A pipe crawler has a row of gears along each flank of its hull, and this part closes that row in against grit and 4 m of water, keeps in fill gas of up to 0.8 bar and supports the outer ends of its shafts; 300 are needed a year. Measured from the hull's centre (x outward, y along, z up), it seats on a flat flank at x = 75 that is 110 mm high, over gears that end at x = 86 and reach 38 mm round axles at y = ±190, z = 0. It locates on four 12 mm idler pins that end at x = 92.5 (y = ±49 and ±119, z = 0), takes a floating bearing 28 mm across and 7 mm wide from x = 87 at y = 0, z = −17.4, loaded with up to 2.1 kN, and at each axle carries a bearing cup with a 50 mm spigot, an 88 mm flange at x = 96, four M5 screws on a 32 mm radius and up to 2 kN.

The cups' flange fixes the outer face, so the cover is 21 mm thick. I mill it from stainless plate and passivate it. The gear room is 14 mm deep with ends of 40 mm radius, which leaves 2 mm over the gears' tips and 3 mm beside them. The wall outside it is 7 mm, and the cups' M5 threads have to hold in that. Stainless suits such short threads, and grit rubbing along the flank.

The bearing starts 2 mm inside the room's floor, so a shallow boss meets it and leaves 1 mm beside the gears there. Its bore is 28.02 mm: the cover slides over the ring by hand and the bearing can float. The idler pins enter 4 mm deep seats and dowel the cover.

Eighteen M5 screws, no more than 64 mm apart, press it on a 2.5 mm cord that lies inside their line. The gas pushes on the cover with 3.1 kN, or about 170 N a screw. Two tapped holes let two of those screws push the cover off again. Before that the hull is vented and one cup screw taken out: its thread opens into the gear room and lets out the gas that the pinion's seal holds there.

The part in build123d (millimetres):

```python
"""Side cover."""

from math import atan2, cos, degrees, hypot, radians, sin, sqrt, tan
from build123d import *

WHEELBASE = 380
AXLE_Y = WHEELBASE / 2
CUP_SCREW_R = 32
CUP_SPIGOT_D = 50
HULL_X = 75
HULL_Z = 55
COVER_X, GEAR_ROOM_X, GEAR_ROOM_R, COVER_SCREW_R, COVER_SEAL_R = 96, 89, 40, 49, 43.2
GROOVES = {2.5: (3.3, 1.9), 1.5: (2.2, 1.1), 1: (1.6, 0.75)}  # cord: width and depth of its groove
CLEARANCE = {2: 2.4, 2.5: 2.9, 3: 3.4, 4: 4.5, 5: 5.5, 6: 6.6, 8: 9}  # ISO 273 medium
SLIDING_BORE = 0.02
END_FLOAT, LEAD_IN = 0.2, 0.5
SIDE_MODULE = 2
AXLE_TEETH = 36
IDLER_TEETH = 35
PINION_TEETH = 17
OUTER_IDLER_Y = AXLE_Y - SIDE_MODULE * (AXLE_TEETH + IDLER_TEETH) / 2
INNER_IDLER_Y = OUTER_IDLER_Y - SIDE_MODULE * IDLER_TEETH
DRIVE_Z = -sqrt((SIDE_MODULE * (IDLER_TEETH + PINION_TEETH) / 2) ** 2 - INNER_IDLER_Y**2)
AXLES = [(-AXLE_Y, 0), (AXLE_Y, 0)]
IDLERS = [(-OUTER_IDLER_Y, 0), (-INNER_IDLER_Y, 0), (INNER_IDLER_Y, 0), (OUTER_IDLER_Y, 0)]
PINION = (0, DRIVE_Z)
COVER_BEARING_X = (87, 94)
COVER_BEARING_D = 28
COVER_BORE = COVER_BEARING_D + SLIDING_BORE  # the 6902 is the floating bearing: the cover slides over its outer ring
PIN_D = 12
CUT = Mode.SUBTRACT
PLANES = {"X": Plane.YZ, "Y": Plane.XZ, "Z": Plane.XY}
WAYS = {"X": Vector(1, 0, 0), "Y": Vector(0, 1, 0), "Z": Vector(0, 0, 1)}


def polar(r, angle, centre=(0, 0)):
    return centre[0] + r * cos(radians(angle)), centre[1] + r * sin(radians(angle))


def heading(p, q):
    return degrees(atan2(q[1] - p[1], q[0] - p[0]))


def circle_of(r, count, start=0, centre=(0, 0)):
    return [polar(r, start + 360 * k / count, centre) for k in range(count)]


def both(size):
    return -size, size


def grid(us, vs):
    return [(u, v) for u in us for v in vs]


def on(way, level, spot=(0, 0), spin=0):
    """A place whose z points along way ("+X", "-Y", ...), at that level of the axis and at spot across it."""
    plane, axis = PLANES[way[1]], WAYS[way[1]]
    origin = plane.from_local_coords(spot) + axis * level
    return Plane(origin, plane.x_dir, axis if way[0] == "+" else -axis).location * Rot(0, 0, spin)


COVER_SCREWS = grid([AXLE_Y * k / 3 for k in range(-3, 4)], both(COVER_SCREW_R))
COVER_SCREWS += [polar(COVER_SCREW_R, out + a, axle) for axle, out in zip(AXLES, (180, 0)) for a in both(30)]
CUP_SCREWS, JACKING_HOLES = circle_of(CUP_SCREW_R, 4, 45), [(side * AXLE_Y / 2, side * COVER_SCREW_R) for side in both(1)]


def discs(d, spots=((0, 0),)):
    with BuildSketch() as sketch:
        with Locations(*spots):
            Circle(d / 2)
    return sketch.sketch


def slot(p, q, width):
    with BuildSketch() as sketch:
        with Locations(((p[0] + q[0]) / 2, (p[1] + q[1]) / 2)):
            SlotCenterToCenter(hypot(q[0] - p[0], q[1] - p[1]), width, rotation=heading(p, q))
    return sketch.sketch


def outline(corners):
    """A polygon; a corner's third number is its radius."""
    face = Face(Wire.make_polygon([corner[:2] for corner in corners]))
    for u, v, *radius in corners:
        if radius:
            face = face.fillet_2d(radius[0], [face.vertices().sort_by_distance((u, v, 0))[0]])
    return face if face.normal_at().Z > 0 else -face


def symmetric(side):
    """An outline from its right half."""
    return outline([*side, *[(-u, *rest) for u, *rest in reversed(side)]])


def grown(shape, amount):
    with BuildSketch() as sketch:
        add(shape)
        offset(amount=amount)
    return sketch.sketch


def pad(axis, span, sketch, mode=Mode.ADD):
    """Extrudes a sketch over a span of the axis. The sketch lies in y, z for X; in x, z for Y; in x, y for Z."""
    place = Pos(WAYS[axis] * min(span)) * PLANES[axis].location
    extrude(sketch.moved(place), abs(span[1] - span[0]), dir=WAYS[axis], mode=mode)


def pocket(axis, span, sketch):
    pad(axis, span, sketch, CUT)


def holes(axis, span, d, spots=((0, 0),)):
    pocket(axis, span, discs(d, spots))


def seats(axis, span, d, spots=((0, 0),), edge=LEAD_IN, angle=45):
    """Bores with a lead-in at the span's first end: 45 degrees for bearings and pins, 30 for rubber."""
    holes(axis, span, d, spots)
    with Locations(*[on(("+" if span[0] > span[1] else "-") + axis, span[0], spot) for spot in spots]):
        Cone(d / 2, d / 2 + edge, edge / tan(radians(angle)), align=(Align.CENTER, Align.CENTER, Align.MAX), mode=CUT)


def seal_groove(way, level, line, cord):
    """A groove for an O-ring along the edge of the sketch line, in a face that looks along way."""
    width, depth = GROOVES[cord]
    with BuildSketch() as band:
        add(grown(line, width / 2))
        add(grown(line, -width / 2), mode=CUT)
    pocket(way[1], (level, level - depth if way[0] == "+" else level + depth), band.sketch)


def rim_of(part, axis, end):
    """The outer edges of the part's first (0) or last (-1) face along the axis."""
    return part.faces().filter_by(axis).sort_by(axis)[end].outer_wire().edges()


COVER_SEAL = slot(*AXLES, 2 * COVER_SEAL_R)

with BuildPart() as cover:
    pad("X", (HULL_X, COVER_X), slot(*AXLES, 2 * HULL_Z))
    chamfer(rim_of(cover, Axis.X, -1), 1)
    pocket("X", (HULL_X, GEAR_ROOM_X), slot(*AXLES, 2 * GEAR_ROOM_R))
    pad("X", (COVER_BEARING_X[0], GEAR_ROOM_X), symmetric([(28, -GEAR_ROOM_R - 1), (28, -GEAR_ROOM_R), (18, -GEAR_ROOM_R, 9.5), (18, DRIVE_Z + 18, 17.5)]))
    seal_groove("-X", HULL_X, COVER_SEAL, 2.5)
    seats("X", (GEAR_ROOM_X, GEAR_ROOM_X + 4), PIN_D, IDLERS)  # the idler pins dowel the cover
    seats("X", (COVER_BEARING_X[0], COVER_BEARING_X[1] + END_FLOAT), COVER_BORE, [PINION])
    holes("X", (GEAR_ROOM_X, COVER_BEARING_X[1] + 0.5), COVER_BEARING_D - 4, [PINION])
    holes("X", (GEAR_ROOM_X, COVER_X), CUP_SPIGOT_D, AXLES)
    for axle in AXLES:
        holes("X", (GEAR_ROOM_X, COVER_X), 5, [(axle[0] + y, z) for y, z in CUP_SCREWS])
        seal_groove("+X", COVER_X, discs(77.5, [axle]), 1.5)
    holes("X", (HULL_X, COVER_X), CLEARANCE[5], COVER_SCREWS)
    holes("X", (HULL_X, COVER_X), 5, JACKING_HOLES)  # two of its screws push it off here
    holes("X", (COVER_X - 8.5, COVER_X), 9, COVER_SCREWS + JACKING_HOLES)

result = cover.part
```
